- Clamps the inner rings of a bearing pair on a titanium hub, inside a robot joint.
- Thread on the hub: M40 × 0.5, 2 mm long after a short relief.
- The inner ring's face is 40 to 44.2 mm across. The nut must not touch the outer ring, which begins at Ø47.8.
- A fixed housing surrounds the nut: bore Ø48.4, and a shelf 3.3 mm above the bearing's face.
- Clamp force: 1.5 kN, and it must not drift between lab and deep cold.
- It must come off again for service without damage to the hub.
- Vacuum, so no ordinary grease.
- 9 a year.

Steel on titanium or on steel, dry and tight, invites galling. I make the nut of 420 chromium steel and plate it with silver, which acts as the lubricant. On a titanium hub the clamp force would not hold in the cold, though. The two inner rings are of steel, 14 mm long together, and shrink by 10.2 millionths per kelvin where the titanium hub shrinks by 8.6: 2.2 µm more over 100 K. At 1.5 kN, hub and rings give only some 1.5 µm, and the nut perhaps as much again, so most of the force could go. Another steel in the nut would not help. I therefore ask the hub's designer for 420 steel in place of titanium, in the same shape and some 50 g heavier. It shrinks by 10.3 millionths, which leaves 0.14 µm over 100 K, and that on the tight side, so the clamp would then hold. The hub must change before the nut is made; as long as it is titanium, the clamp misses this need. The nut stays as drawn either way.

It is turned as a plain ring. The outside is Ø44.2, the same as the inner ring's face, which keeps it 1.8 mm clear of the outer ring. At 2.8 mm thick it stays 0.5 mm under the fixed shelf.

There is no room for a hexagon, so four slots, 3 mm wide and 1 mm deep, take a tube key from above. About 10 N·m should give the 1.5 kN. Spread over the flat face between the chamfers, some 198 mm², that is 8 MPa on the bearing.

The model, in CadQuery:

```python
"""Hub nut. Clamps the inner rings together with 1.5 kN, at 10 N m. It is of silver-plated chromium steel, which does not gall on the titanium hub, nor on the 420 steel one that is to replace it."""

import cadquery as cq

LEAD_IN = 0.3
RING_NUT_H = 2.8
RING_SLOT_W = 3
RING_SLOT_DEPTH = 1
BEARING_BORE_R = 20
HUB_NUT_R = 22.1

inner = BEARING_BORE_R
outer = HUB_NUT_R

slots = (
    cq.Workplane("XY", origin=(0, 0, RING_NUT_H))
    .polarArray(0, 45, 90, 2)
    .box(3 * outer, RING_SLOT_W, 2 * RING_SLOT_DEPTH)
)

nut = (
    cq.Workplane("XY")
    .circle(outer)
    .circle(inner)
    .extrude(RING_NUT_H)
    .faces("<Z")
    .edges()
    .chamfer(LEAD_IN)
    .cut(slots)
)

result = nut
```
